- A perforated wall between two layers of glass wool in an oil-mist filter. Helium passes outward through it, and caught oil runs down the wool.
- Datum: the upper face of the stainless 304 disc on which it stands and to which it is welded, on the filter's axis.
- Inside: fine wool wound round a 47 mm core, at least 3.5 mm thick. Outside: a second layer, at least 3 mm thick, ending at 64 mm diameter.
- Above: a 3 mm felt seal under a disc fixed at 162.4. The jacket's end should squeeze the felt by a fifth.
- Flow: 1.4 g/s at 19.5 bar; keep the gas under 0.3 m/s in the openings.
- Bare metal, oil, up to 80 °C.
- 150 a year.

The felt fixes the length: squeezed by a fifth it is 2.4 mm thick, so the jacket is 162.4 − 2.4 = 160 mm long. The wool fixes the diameter within narrow limits. At 57 mm outside with a 0.76 mm wall, the inner layer gets 4.2 mm and the outer 3.5 mm.

It is 304 sheet, to weld to the disc below and stay bare in oil. The holes are laser cut in the flat blank, which is then rolled and seam welded.

There are 12 rows of 12 holes, each 5 mm, or 2,830 mm² in all. Helium at this pressure and 80 °C, where it is thinnest, weighs about 2.8 kg/m³, so 1.4 g/s is 0.50 l/s and passes at 0.18 m/s, three fifths of the limit.

Rows stand 12 mm apart and leave 11.5 mm plain at each end, for the weld below and the seal above. The columns start half a step round, which leaves a clear strip for the seam.

The model, in CadQuery:

```python
"""Element jacket."""

import cadquery as cq

ELEMENT_L = 160
JACKET_D = 57
PERFORATED_T = 0.76
PERFORATION = 5
PERFORATION_PITCH = 12
PERFORATION_ROWS = 12
JACKET_HOLES = 12

d = JACKET_D
around = JACKET_HOLES

levels = [ELEMENT_L / 2 + (i - (PERFORATION_ROWS - 1) / 2) * PERFORATION_PITCH for i in range(PERFORATION_ROWS)]
tube = cq.Workplane("XY").circle(d / 2).circle(d / 2 - PERFORATED_T).extrude(ELEMENT_L)

column = (
    cq.Workplane("YZ", origin=(d / 2 - 3, 0, 0))
    .pushPoints([(0, z) for z in levels])
    .circle(PERFORATION / 2)
    .extrude(4)
)
for k in range(around):
    tube = tube.cut(column.rotate((0, 0, 0), (0, 0, 1), 360 * (k + 0.5) / around))

result = tube
```
